Background: a 36 kg boxing robot steps, pivots and lands on two feet, indoors, on canvas and smooth floors.

What the foot's underside needs:
- It fits under a flat metal plate and the rim of a plastic shoe, both 29 mm below the ankle's roll axis.
- The shoe's rim runs from 64 mm behind the ankle's pitch axis, which crosses 18 mm above the roll axis, to 142 mm ahead of it. It is 67 mm wide at the heel and 78 mm at the ball, with rounded ends.
- The floor should lie no more than 40 mm below the roll axis.
- Two screws that hold the shoe are driven from below, on the centre line, 44 mm behind the pitch axis and 62 mm ahead of it. Their heads need 6 mm of width.
- The whole weight, 352 N, may stand on the toe's edge.
- It should grip, and soften the step.
- 8,000 a year, the same for left and right.

Grip and a soft step both point to rubber, and natural rubber takes repeated blows and scuffing well. The sole is one solid piece, moulded by injection and bonded to the plate, so no fastener comes near the floor.

It is 6 mm thick, which puts the floor 35 mm below the roll axis. If the weight stands on the last 10 mm of the rounded toe, which offer about 350 mm2, the pressure is 352 / 350 = 1.0 MPa. Rubber of this kind, with a modulus of about 4 MPa, gives way by some 1.0 / 4 x 6 = 1.5 mm, and the plate stays off the floor.

The upper edge follows the shoe's rim, and the sides lean in toward the flat underside, which also frees the part from its mould. Two 6.5 mm holes leave the way to the shoe's screws open, so the shoe comes off without tearing the sole away. The outline is symmetric, and one mould serves both feet.

CAD program (CadQuery, mm):

```python
"""Sole."""

import math
import cadquery as cq

SOLE_DROP = 35
DRAFT = 1.5
SLOPE = math.tan(math.radians(DRAFT))
HEAD_ROOM = 6
# along, left, right, bottom, fullness, widest line
SHOE = [
    (-64, -31, 31, -41, 4, -29), (-32, -34, 34, -41, 4, -29), (10, -35, 35, -41, 4, -29), (38, -36, 36, -41, 4, -29),
    (66, -38, 38, -41, 4, -29), (100, -39, 39, -41, 4, -29), (142, -35, 35, -41, 4, -29),
]
SHOE_ENDS = dict(start=26, end=36)
SHOE_FIXINGS = [(-44, 0, -6), (62, 0, -14)]

TIP = math.radians(78)  # a round end turns so far before it is closed flat
STEPS = 8  # spline points on each half of an outline


def section(row, slope):
    """The outline of a row, below its widest line. Fullness: 2 an ellipse, 3 full, 8 nearly square. It leans in from the widest line by the draft."""
    s, u0, u1, v0, power, mid, closing = row
    centre, half, high = (u0 + u1) / 2, (u1 - u0) / 2, v0 - mid
    lean, corner = min(slope * abs(high), 0.5 * half), 2 ** (-1 / power)
    far = 1 - 0.208 * ((1 - corner) / 0.293) ** 2.5
    near = (16 * corner - 5 - 6 * far) / 4
    quarter = [(1, 0), (1, near), (far, far), (near, 1), (0, 1)]
    poles = [(s + closing * SLOPE * high * b, a * (half - lean * b), mid + high * b) for a, b in quarter]

    # points on the quartic curve from the widest line to the middle of the bottom
    run = []
    for i in range(STEPS + 1):
        t = i / STEPS
        weights = [math.comb(4, k) * t**k * (1 - t) ** (4 - k) for k in range(5)]
        run.append([sum(w * p[axis] for w, p in zip(weights, poles)) for axis in range(3)])
    points = [cq.Vector(x, centre + y, z) for x, y, z in run]
    points += [cq.Vector(x, centre - y, z) for x, y, z in run[-2::-1]]

    dx, dy, dz = (4 * (q - p) for p, q in zip(poles[0], poles[1]))
    curve = cq.Edge.makeSpline(
        points,
        tangents=[cq.Vector(dx, dy, dz), cq.Vector(-dx, dy, -dz)],
        parameters=[i / STEPS for i in range(2 * STEPS + 1)],
        scale=False,
    )
    return cq.Wire.assembleEdges([curve, cq.Edge.makeLine(points[-1], points[0])])


def between(rows, s):
    """The row at s, on curves that pass through the given ones and never overshoot them."""
    rates = [[(v - u) / (b[0] - a[0]) for u, v in zip(a, b)] for a, b in zip(rows, rows[1:])]
    slopes = [rates[0], *([2 * p * q / (p + q) if p * q > 0 else 0 for p, q in zip(a, b)] for a, b in zip(rates, rates[1:])), rates[-1]]
    k = sum(row[0] < s for row in rows[1:-1])
    h = rows[k + 1][0] - rows[k][0]
    t = (s - rows[k][0]) / h
    return [(1 + 2 * t) * (1 - t) ** 2 * a + t * (1 - t) ** 2 * h * p + t * t * (3 - 2 * t) * b + t * t * (t - 1) * h * q for a, b, p, q in zip(rows[k], rows[k + 1], slopes[k], slopes[k + 1])]


def laid(rows, start, end):
    """Rows at even steps. The ends, of the given depths, are round as seen along the pull."""
    first, last = rows[0][0] + start, rows[-1][0] - end
    lead, tail = (max(1.5 * depth, (last - first) / 3) for depth in (start, end))
    count, out = 28, []
    for i in range(count):
        run = first - lead + i * (last + tail - first + lead) / (count - 1)
        if run < first:
            way, depth, part = -1, start, (first - run) / lead
        elif run > last:
            way, depth, part = 1, end, (run - last) / tail
        else:
            way, depth, part = 0, 0, 0
        angle = TIP * part
        s, u0, u1, v0, power, mid = between(rows, min(max(run, first), last) + way * depth * math.sin(angle) / math.sin(TIP))
        f, u = math.cos(angle), (u0 + u1) / 2
        fv = 1 - (1 - f) ** 4 * 1.3
        out.append((s, u + (u0 - u) * f, u + (u1 - u) * f, mid + (v0 - mid) * fv, power, mid, way * part))
    return out


def body(rows, start, end):
    """A smooth solid through rows, below the widest line."""
    rows = laid(rows, start, end)
    near = [(rows[max(k - 1, 0)], rows[min(k + 1, len(rows) - 1)]) for k in range(len(rows))]
    steep = [min(math.hypot(1, max(abs(b[1] - a[1]), abs(b[2] - a[2])) / (b[0] - a[0])), 4) for a, b in near]
    return cq.Solid.makeLoft([section(r, SLOPE * s) for r, s in zip(rows, steep)])


WELT = SHOE[0][5]


def make_sole():
    below = cq.Workplane("XY", origin=(0, 0, -SOLE_DROP - 100)).box(600, 300, 100, centered=(True, True, False))
    sole = cq.Workplane(obj=body(SHOE, **SHOE_ENDS)).cut(below)
    r = (HEAD_ROOM + 0.5) / 2
    for x, y, _ in SHOE_FIXINGS:  # to the shoe's screws
        sole = sole.cut(cq.Workplane(obj=cq.Solid.makeCone(r, r + 10 * SLOPE, 10, cq.Vector(x, y, WELT), cq.Vector(0, 0, -1))))
    return sole


result = make_sole()
```
